A small hand-turned water valve needs a seal between its rotating plug and the side outlet. Distances are from the plug's axis. The plug has a smooth brass ball, 11.96 mm in diameter, with a 4 mm cross hole, and turns 90° either way from open to shut. The seal lies in a 9 mm hole square to that axis. Behind it a 5 x 2 mm O-ring, squeezed to 1.6 mm, rests on the end of a hose fitting 9 mm from the axis and pushes it onto the ball. Water at 1 bar and 5 to 30 °C passes; the knob must turn easily by hand yet stay where it is left. One per valve, 4,000 a year.

Rubber directly on the ball would drag, and its edge would be cut by the cross hole. PTFE slides on brass with little friction, and the O-ring behind it supplies the spring that PTFE lacks, also as the face wears.

The O-ring's front lies 9 − 1.6 = 7.4 mm from the axis, so that is where the seat's back goes. The ring is 2.6 mm long and 8.9 mm outside, free to slide in its 9 mm hole. Its 4 mm bore matches the plug's hole. The front is hollowed to the ball's own radius, 5.98 mm, which gives a sealing band from 4 to about 7 mm in diameter instead of a line.

PTFE cannot be injection moulded like common plastics, so the seat is turned from rod, ball face first, and then faced on the back.

CAD program (FreeCAD, mm):

```python
"""Valve seat."""

import FreeCAD as App
import Part
from FreeCAD import Vector

BORE = 4
VALVE_BORE = 12
VALVE_FLAT = 16
TAIL_THREAD = 10
TAIL_STUD = 8
VALVE_SEAT_D = TAIL_THREAD - 1
VALVE_SEAT_L = 2.6
BACKING_SQUEEZED = 1.6
VALVE_SEAT_BACK = VALVE_FLAT + 1 - TAIL_STUD - BACKING_SQUEEZED  # from the plug's axis


def ring(bore, outside, high):
    return Part.makeCylinder(outside / 2, high).cut(Part.makeCylinder(bore / 2, high))


PLUG_R = VALVE_BORE / 2 - 0.02

# z = 0 is its back; the face is curved to the ball
seat = ring(BORE, VALVE_SEAT_D - 0.1, VALVE_SEAT_L)
seat = seat.cut(Part.makeSphere(PLUG_R, Vector(0, 0, VALVE_SEAT_BACK)))

result = seat
Part.show(result)
```
